- One of two folding blades of a 23 x 8.8 inch propeller that turns anticlockwise, seen from above.
- Datum: the blade's pivot, 25 mm from the rotor axis; x toward the tip.
- The pivot post runs in a stainless bush, 12 mm outside and 12 mm high, with a groove 2 mm wide and 0.3 mm deep round its middle. The bush must stay fixed in the blade.
- Washers lie above and below, 12 mm apart.
- Two pillar ends of 6 mm diameter stand on the hub's centre line, the nearer one 14.5 mm inboard of the pivot. It stops the blade after it has folded 111° either way.
- The tip reaches 267 mm.
- Speed: 4,000 rpm in hover, 5,670 rpm at full thrust, with 42 N of lift per blade.
- Outdoors, -10 to 40 °C; 1,800 a year.

A twisted, tapering blade costs too much to mill 1,800 times a year, so it earns a mould. I choose PA6 with 30 % glass and mould it round the bush, whose groove locks it in.

The blade weighs some 38 g, centred 120 mm from the rotor axis, and pulls 0.038 x 0.12 x 594² = 1.6 kN at full speed. The root is 22 mm across, the most that clears the pillar with half a millimetre to spare. Beside the bush that leaves 120 mm², or 13 MPa on average. The peak will be higher and needs a spin test.

A solid neck would cool with voids inside, so I hollow it from below into an arch with a wall of about 4 mm. It stays within 10.5 mm of the centre line where it meets the pillar, which gives the 111°.

The chord falls from 50 mm to 17 mm and the twist from 17° to 7°, close to the pitch over the outer half.

The part in CadQuery (millimetres):

```python
"""Propeller blade CCW."""

import math
import cadquery as cq

BLADE_ROOT_D, BLADE_ROOT_H, BUSH_D, BUSH_GROOVE_D, BUSH_GROOVE_W = 22, 12, 12, 11.4, 2
NECK = 10.5
BLADE_L = 267
BLADE_TIP_R = 7
SPINE = [(8, 0.6, 8, 4.3), (20, 0.3, 9, 4.2), (32, 1, 6.5, 2.9), (44, 1.9, 1.5, 1.2)]  # ovals along the neck: x, z, half width, half height
HOLLOW = [(2, -6.5, 7.4, 8.2), (12, -6.5, 7.5, 7.1), (22, -6.5, 8.4, 6.5), (32, -6.5, 6.5, 6.2), (42, -6.5, 3, 5.6)]
HOLLOW_RING, HOLLOW_ROUND = 1.2, 0.6  # the nylon that it leaves on the bush's unloaded side, and its corner there
BLADE = [(2, NECK, -1.5, -NECK, -1.5, 12.4, 0), (10, NECK, -1.5, -NECK, -1.5, 11.4, 0), (20, 12, 0.2, -15, -3.4, 6.2, 0.4), (32, 16, 4, -23.5, -6.2, 4.3, 0.85),
         (48, 18, 5.8, -28.5, -8, 4.2, 1), (70, 18.5, 6.2, -29, -8, 4, 1), (105, 18, 5.6, -27, -6.4, 3.7, 1), (140, 16.5, 5, -23.5, -3.8, 3.3, 1),
         (175, 14.5, 4.5, -20, -1.6, 2.9, 1), (210, 12, 4, -16, -0.2, 2.5, 1), (240, 10, 3.7, -12, 0.8, 2.1, 1), (269, 8, 3.4, -8.5, 1.3, 1.8, 1)]


def turned(points):
    """The solid of revolution of (radius, station) points."""
    return cq.Workplane("XZ").polyline(points).close().revolve(360, (0, 0), (0, 1))


def blade_stations(count=34):
    """Stations at even steps, on curves that pass through the given ones and never overshoot them."""
    rates = [[(v - u) / (b[0] - a[0]) for u, v in zip(a, b)] for a, b in zip(BLADE, BLADE[1:])]
    slopes = [rates[0], *([2 * p * q / (p + q) if p * q > 0 else 0 for p, q in zip(a, b)] for a, b in zip(rates, rates[1:])), rates[-1]]
    for i in range(count):
        x = BLADE[0][0] + (BLADE[-1][0] - BLADE[0][0]) * i / (count - 1)
        k = max(k for k, row in enumerate(BLADE[:-1]) if row[0] <= x)
        h = BLADE[k + 1][0] - BLADE[k][0]
        t = (x - BLADE[k][0]) / h
        yield [(1 + 2 * t) * (1 - t) ** 2 * a + t * (1 - t) ** 2 * h * p + t * t * (3 - 2 * t) * b + t * t * (t - 1) * h * q for a, b, p, q in zip(BLADE[k], BLADE[k + 1], slopes[k], slopes[k + 1])]


def blade_point(station, u, side):
    """At share u of the chord from the leading edge, on the upper (1) or lower (-1) skin or between them (0)."""
    x, y0, z0, y1, z1, thick, foil = station
    oval = max(4 * u * (1 - u), 0)
    half = (1 - foil) * oval ** 0.35 * thick / 2 + foil * oval ** (0.45 - 0.2 * u) * (0.5 + (thick / 2 - 0.5) * (1.4 - 1.15 * u))
    return cq.Vector(x, y0 + (y1 - y0) * u, z0 + (z1 - z0) * u + foil * 0.03 * (y0 - y1) * oval + side * half)


def ovals(stations):
    return cq.Solid.makeLoft([
        cq.Wire.makeEllipse(half_width, half_height, cq.Vector(x, 0, z), cq.Vector(1, 0, 0), cq.Vector(0, -1, 0))
        for x, z, half_width, half_height in stations
    ])


def neck_hollow():
    ring, h = BUSH_D / 2 + HOLLOW_RING, BLADE_ROOT_H / 2
    below = cq.Workplane("XY", origin=(0, 0, -h - 0.4)).rect(100, 100).extrude(-20)
    return (
        cq.Workplane(obj=ovals(HOLLOW))
        .cut(below)
        .cut(turned([(0, -2 * h), (ring - 0.4, -2 * h), (ring, h), (0, h)]))
        .faces("%CONE").edges("%BSPLINE").fillet(HOLLOW_ROUND)
    )


def make_blade_ccw():
    shares = [(1 - math.cos(math.pi * k / 10)) / 2 for k in range(11)]
    skin = lambda station, side: cq.Edge.makeSpline([blade_point(station, u, side) for u in shares], parameters=list(range(11)))
    r, h = BLADE_ROOT_D / 2, BLADE_ROOT_H / 2
    foil = cq.Solid.makeLoft([cq.Wire.assembleEdges([skin(station, 1), skin(station, -1)]) for station in blade_stations()])

    tip = BLADE[-1]
    tip_x, tip_y = BLADE_TIP_R + 4, (tip[1] - tip[3]) / 2 + 2.5
    beyond_tip = (
        cq.Workplane("XY", origin=(BLADE_L - tip_x, (tip[1] + tip[3]) / 2, -20))
        .moveTo(0, -tip_y)
        .ellipseArc(tip_x, tip_y, -90, 0)
        .ellipseArc(tip_x, tip_y, 0, 90)
        .lineTo(0, 20).lineTo(20, 20).lineTo(20, -20).lineTo(0, -20)
        .close()
        .extrude(40)
    )

    below_root = cq.Workplane("XY", origin=(0, 0, -h)).rect(2 * BLADE_ROOT_D, 2 * BLADE_ROOT_D).extrude(-h)
    root = turned([(0, -h), (r - 0.1, -h), (r, -1.5), (r, 1.5), (r - 0.1, h), (0, h)])
    bush, rib, w = BUSH_D / 2, BUSH_GROOVE_D / 2, BUSH_GROOVE_W / 2
    bush_room = turned([(0, -h), (bush, -h), (bush, -w), (rib, -w), (rib, w), (bush, w), (bush, h), (0, h)])

    return (
        cq.Workplane(obj=foil)
        .cut(beyond_tip)
        .union(ovals(SPINE))
        .cut(below_root)
        .union(root)
        .cut(neck_hollow())
        .cut(bush_room)
    )


result = make_blade_ccw()
```
